- Closes a window in a robot's connector plate and carries the back-up cells and their circuit board, so that both come out together without touching the connectors.
- Datum: window centre. Window 64 wide (x) × 96 high (y).
- Connector plate: six M4 threads at x ±38, y −45, 0 and 45. A rubber gasket, 1.5 thick, is to be squeezed to 1.2.
- Two cells, 14.5 × 50, side by side on the inner face under a bought clip with M4 screws at x ±24, y −19.5.
- Board 56 × 38, centred at y 25, on four press-in pillars of 4.2 diameter at x ±23.5, y 10.5 and 39.5.
- Splash and welding dust outside, IP65.
- 200 a year.

Everything hangs on this lid, so its thickness comes from the threads and pillars. In 4 mm S235 an M4 thread has more than five turns, and each pressed pillar has 4 mm of grip. In 2 mm sheet the thread would have fewer than three.

The outline is 88 × 110 mm with 6 mm corners. It overlaps the window by 12 mm at the sides, where the six screws pass through 4.5 mm holes, and by 7 mm above and below. Screws 45 mm apart along the sides and 76 mm across, on a stiff 4 mm plate, keep the gasket squeezed.

The gasket alone does not make the lid IP65. Six holes go right through inside its line: the two clip threads and the four for the pillars, which are themselves bored through. Left dry, they let water in. So do the lid's own six screws, whose threads run right through the 4 mm connector plate into the box. The lid's, the clip's and the board's screws are therefore set with thread sealant, afresh each time they have been out, and the pillars are pressed in with retaining compound all round.

Cells sit in the lower half and the board in the upper, all inside the 64 × 96 mm window, so the loaded lid lifts straight out. It is cut flat on the laser, its two clip holes are tapped in a jig, and it is powder coated with these threads and the four pillar holes plugged. There are no bends. The model draws the two threads as plain 4 mm holes; the laser cuts them at 3.3 mm for the tap.

The model, in FreeCAD:

```python
"""Cell lid."""

import FreeCAD as App
import Part
from FreeCAD import Vector

CLEARANCE = {3: 3.4, 4: 4.5, 5: 5.5, 6: 6.6, 8: 9, 10: 11, 12: 13.5, 16: 17.5}


def grid(xs, ys, z=0):
    return [Vector(x, y, z) for x in xs for y in ys]


def rod(d, start, end, place=Vector()):
    return Part.makeCylinder(d / 2, end - start, place + Vector(0, 0, start))


GASKET_GAP = 1.2
PANEL_THICK = 4
CELL_LID_BOLTS = grid((-38, 38), (-45, 0, 45))
BOARD_AT = Vector(0, 25, 0)
BOARD_BOLTS = grid((-23.5, 23.5), (-14.5, 14.5))
CELLS_AT = Vector(0, -19.5, 0)
CLIP_BOLTS = grid((-24, 24), (0,))

lid = Part.makeBox(88, 110, PANEL_THICK, Vector(-44, -55, 0))
lid = lid.makeFillet(6, [e for e in lid.Edges if e.BoundBox.ZLength > PANEL_THICK / 2])

holes = [rod(CLEARANCE[4], -GASKET_GAP, PANEL_THICK, s) for s in CELL_LID_BOLTS]
holes += [rod(4, 0, PANEL_THICK, CELLS_AT + s) for s in CLIP_BOLTS]  # all these screws are set with thread sealant
holes += [rod(4.2, -5, 5, BOARD_AT + s) for s in BOARD_BOLTS]  # pillars, pressed in with retaining compound; their screws have thread sealant

result = lid.cut(Part.makeCompound(holes))
Part.show(result)
```
